People drag a pool robot out of the water by this front handle, full of water, with 200 N forward on the middle of its bar. Coordinates are x from the middle plane, y rearward from midway between the axles, z from the floor. The body offers four screw towers, for 4 mm screws from below, at x ±35, y −215, z 161 and x ±112, y −156, z 194. Six sonar sensors, 16 across, look forward at x ±17.5, ±53 and ±103, near y −226 to −219, at z 161 and for the outer pair z 153. A separate lower lip is glued on along a seam at those same heights, and a back wall closes the bar from z 163 down. The +x arm shows a sensor block of about 21 × 45 mm, centred at x 107.5, y −195.5, z 182. The floating cable's elbow stands behind the bar on the −x side: it reaches forward to y −175.5 from x −33 outward, and to y −184 from x −61 outward. Its 7 mm cable leaves through that arm at z 153. It lives in sun and chlorine. Yearly need: 6,000.

Sun and pool water point to ASA, injection moulded as a hollow shell with 2.5 mm walls. The sensors decide where it parts. If the seam runs through their centres, this piece carries only the upper half of each hole. The core can then form all six from below, although they fan outward in different directions.

The hand opening behind the bar is about 150 mm wide, and its walls lean 4° so that the tool leaves cleanly. The cable's elbow takes some of that room: from x −61 to 74, 135 mm, at least 28 mm stays free behind the bar, enough for a gloved hand of about 110 mm. The bar's upper rear edge, which the fingers cross, would be a corner of about 84° if left sharp, and would cut into them at 200 N. So it is rounded to 2 mm from x −66 to 66, and the rounding runs out in the corners of the opening. Beside the elbow that leaves 127 mm of rounded edge, from x −61 to 66, for the 110 mm hand. The 2.5 mm walls allow it, as their inner corner lies well back from the edge. Four bosses inside the shell take the screws. Two of them stand in the bar itself, close to the hand, and may take nearly all of the 200 N pull, 100 N each. At the end of the screw hole, 11 mm above the boss's foot, that is 1,100 N·mm on a section modulus of 54 mm³: 20 MPa, under half of the 45 MPa or so at which ASA yields.

The outer sensors sit in pads that stand proud of the corners. The window for the sensor block has a flat seat all round for the block's rim. The block is tilted some 3° to the skin, so a seat that was only cut in would run out further up, and at the top the rim would stand a little over 1 mm off the skin. The seat is therefore sunk about 1 mm at its lower end, and at the top it stands on a low pad that fills the gap. A thin film of glue then seals the rim. The pad's flanks lean 36°, so that the tool still leaves upward. The other arm has a blank panel of the same outline, sunk 0.25 mm.

CAD program (FreeCAD, mm):

```python
"""Handle."""

import FreeCAD as App
import Part
from FreeCAD import Vector
from math import acos, cos, radians, sin, tan

WALL, THIN, DRAFT = 3, 2.5, 0.6
PILOT = 3.2
BOSS = 8.4
SIDES = (1, -1)
UP = (0, 0, 1)
DOWN = (0, 0, -1)
NOSE_Z = 136
HANDLE_ROWS = [(38, (-227, -225, 174), (-196, 179), (-160, 203)), (66, (-224, -221.5, 173), (-194, 180.5), (-160, 204)), (80, (-222.5, -219, 170), (-190, 189), (-159, 208)),
               (94, (-220, -215.5, 167), (-187, 197), (-157, 211)), (138, (-202, -193, 167), (-172, 195), (-147, 210.5))]  # x, front, arm, top
HANDLE_PLAN = [(104, -240), (110, -218), (118, -203), (127, -177), (134, -143), (97, -156)]
HANDLE_WELL = [(75, -205, 13), (92, -165), (96, -130)]
HANDLE_Z, PORT_Z, CORNER_PORT_Z = NOSE_Z + WALL, 161, 153
PORTS = [(17.5, -226, PORT_Z, 4, 16), (53, -224, PORT_Z, 14, 16), (103, -219.5, CORNER_PORT_Z, 28, 16)]  # x, y, z, fan, diameter
HANDLE_SCREWS = [(35, -215, 161), (112, -156, 194)]
BAR_Z = 163
BAR_EDGE = [(67, 176.6, -205.2, 177.1), (70, 175.9, -204.8, 178), (74, 177.1, -202.7, 180), (77, 180.2, -199, 183.6)]  # x, height 8 ahead of the edge, y and z of the edge


def seat_at(at, x_dir, z_dir):
    """Placement with its origin at a point, its z along z_dir and its x along x_dir."""
    x, z = Vector(x_dir), Vector(z_dir)
    return App.Placement(Vector(at), App.Rotation(x, z.cross(x), z, "ZXY"))


SENSOR = seat_at((107.5, -195.5, 182), (0.91, 0.07, -0.405), (0.32, -0.74, 0.591))
SENSOR_PLAN = [(-10.5, -24, 3), (10.5, -13, 4), (10.5, 24, 3), (-10.5, 13, 4)]
SENSOR_WINDOW = [(-10.6, -21), (-7.6, -22.6), (10.6, -13.1), (10.6, 21), (7.6, 22.6), (-10.6, 13.1)]


def outline(points, axis="z", at=0, grow=0):
    """A closed outline square to an axis, through corners (u, v) or (u, v, radius), moved outward by grow."""
    def spot(p):
        return Vector(*{"x": (at, p.x, p.y), "y": (p.x, at, p.y), "z": (p.x, p.y, at)}[axis])

    flat = [Vector(p[0], p[1], 0) for p in points]
    sense = 1 if sum(a.cross(b).z for a, b in zip(flat, flat[1:] + flat[:1])) > 0 else -1
    corners = []
    for k, p in enumerate(flat):
        a, b = (p - flat[k - 1]).normalize(), (flat[(k + 1) % len(flat)] - p).normalize()
        tip = p + Vector(a.y + b.y, -a.x - b.x, 0) * (sense * grow / (1 + a.dot(b)))
        if len(points[k]) == 2:
            corners.append([spot(tip)])
            continue
        r, half = max(points[k][2] + (grow if a.cross(b).z * sense > 0 else -grow), 0.4), acos(a.dot(b)) / 2
        middle = tip + (b - a).normalize() * (r * (1 / cos(half) - 1))
        corners.append([spot(q) for q in (tip - a * (r * tan(half)), middle, tip + b * (r * tan(half)))])
    edges = []
    for corner, after in zip(corners, corners[1:] + corners[:1]):
        if len(corner) == 3:
            edges.append(Part.Arc(*corner).toShape())
        edges.append(Part.LineSegment(corner[-1], after[0]).toShape())
    return Part.Wire(edges)


def prism(points, axis, start, end, draft=0, grow=0):
    """An outline drawn out along an axis; it shrinks from start to end by the draft."""
    if not draft:
        return Part.Face(outline(points, axis, start, grow)).extrude(Vector(*[(end - start) * (k == axis) for k in "xyz"]))
    return Part.makeLoft([outline(points, axis, start, grow), outline(points, axis, end, grow - abs(end - start) * tan(radians(draft)))], True, True)


def whole(half):
    """Both sides of an outline that is given for +x."""
    return [*half, *[(-p[0], *p[1:]) for p in half[::-1]]]


def peg(at, way, d, length, draft=0):
    """A round pin, boss or hole, d across where it starts."""
    if draft:
        return Part.makeCone(d / 2, d / 2 - length * tan(radians(draft)), length, Vector(at), Vector(way))
    return Part.makeCylinder(d / 2, length, Vector(at), Vector(way))


def both(spots):
    return [(side * p[0], *p[1:]) for side in SIDES for p in spots]


def placed(shape, placement):
    return shape.transformed(placement.toMatrix())


def handle_skin(grow):
    rows = [(-x, *rest) for x, *rest in HANDLE_ROWS[::-1]] + HANDLE_ROWS
    return Part.makeLoft([outline([(foot, 130), (brow, high, 11), (*arm, 30), (*top, 30), (-135, top[1] + 3), (-135, 130)], "x", x, grow) for x, (foot, brow, high), arm, top in rows], True, True)


def handle_well(grow):
    return prism(whole(HANDLE_WELL), "z", 150, 225, -4, grow - 2)


def port_ways():
    """Centre of each port's face, the way it looks, and its size."""
    return [((x, y, z), (sin(radians(fan)) * (1 if x > 0 else -1), -cos(radians(fan)), 0), d) for x, y, z, fan, d in both(PORTS)]


def under_seam(gap):
    """Below the seam that runs through the ports."""
    return prism(whole([(140, 100), (140, CORNER_PORT_Z + gap), (84, CORNER_PORT_Z + gap), (74, PORT_Z + gap)]), "y", -250, -100)


def handle_shell():
    plan = prism(whole(HANDLE_PLAN), "z", HANDLE_Z, 220, DRAFT)
    bar = prism([(-215, BAR_Z), (-185, BAR_Z), (-150, 204), (-150, 230), (-215, 230)], "x", -120, 120)
    hollow = handle_skin(-THIN).fuse(Part.makeBox(260, 60, 30, Vector(-130, -190, 120)))
    hollow = hollow.cut(handle_well(THIN).common(bar))
    shell = handle_skin(0).cut(hollow)
    shell = shell.cut(handle_well(0))
    shell = shell.common(plan)
    for at, way, d in port_ways()[2::3]:  # the corner ports stand proud
        seat = seat_at(at, UP, way)
        foot = HANDLE_Z - at[2]
        pad = prism([(foot, -12.8), (12.5, -12.4, 12), (12.5, 12.4, 12), (foot, 12.8)], "z", -9, 1)
        pad = pad.common(prism([(foot, -10), (foot, 0.3), (13, -0.3), (13, -10)], "y", -13, 13))
        shell = shell.fuse(placed(pad, seat).cut(handle_skin(-1)).common(plan))
        room = prism([(-10.3, -14), (10.3, -14), (10.3, -2.2), (-10.3, -2.2)], "x", foot, -3, 1)
        room = room.cut(peg((0, 0, 0), DOWN, d + 4.6, 15))
        shell = shell.cut(placed(room, seat).common(prism(whole(HANDLE_PLAN), "z", HANDLE_Z, 220, DRAFT, -2)))
    for at, way, d in port_ways():
        shell = shell.cut(peg(Vector(at) + Vector(way) * 4, Vector(way) * -1, d + 0.2, 17))
    return shell


def finger_edge():
    """Rounds the bar's upper rear edge to 2, and runs out in the corners of the well."""
    rows = [(-x, *rest) for x, *rest in BAR_EDGE[::-1]] + BAR_EDGE
    return Part.makeLoft([outline([(y - 8, ahead), (y, z, 2), (y + 1.3, z - 6), (y + 6, z + 6)], "x", x) for x, ahead, y, z in rows], True, True)


panel = [SENSOR.multVec(Vector(x, y, 0)) for x, y, _ in SENSOR_PLAN]
handle = handle_shell()
handle = handle.cut(under_seam(0)).cut(finger_edge())
for x, y, z in both(HANDLE_SCREWS):
    handle = handle.fuse(peg((x, y, z), UP, BOSS - 0.4, 25, -DRAFT).common(handle_skin(-1)))
    handle = handle.cut(peg((x, y, z), UP, PILOT + 0.1, 11, DRAFT))
handle = handle.fuse(placed(prism(SENSOR_PLAN, "z", 0.4, -3, -36, 1.7), SENSOR).cut(handle_skin(-2)))  # pad that carries the sensor block's seat where the skin falls away; the seat's cut levels it
handle = handle.cut(placed(prism(SENSOR_WINDOW, "z", -14, 8), SENSOR))
handle = handle.cut(placed(prism(SENSOR_PLAN, "z", 0, 2, -56, 2.1), SENSOR))
handle = handle.cut(prism([(-p.x, p.y, 2.5) for p in panel], "z", 168, 210).cut(handle_skin(-0.25)))  # blank panel of the other arm

result = handle.removeSplitter()
Part.show(result)
```
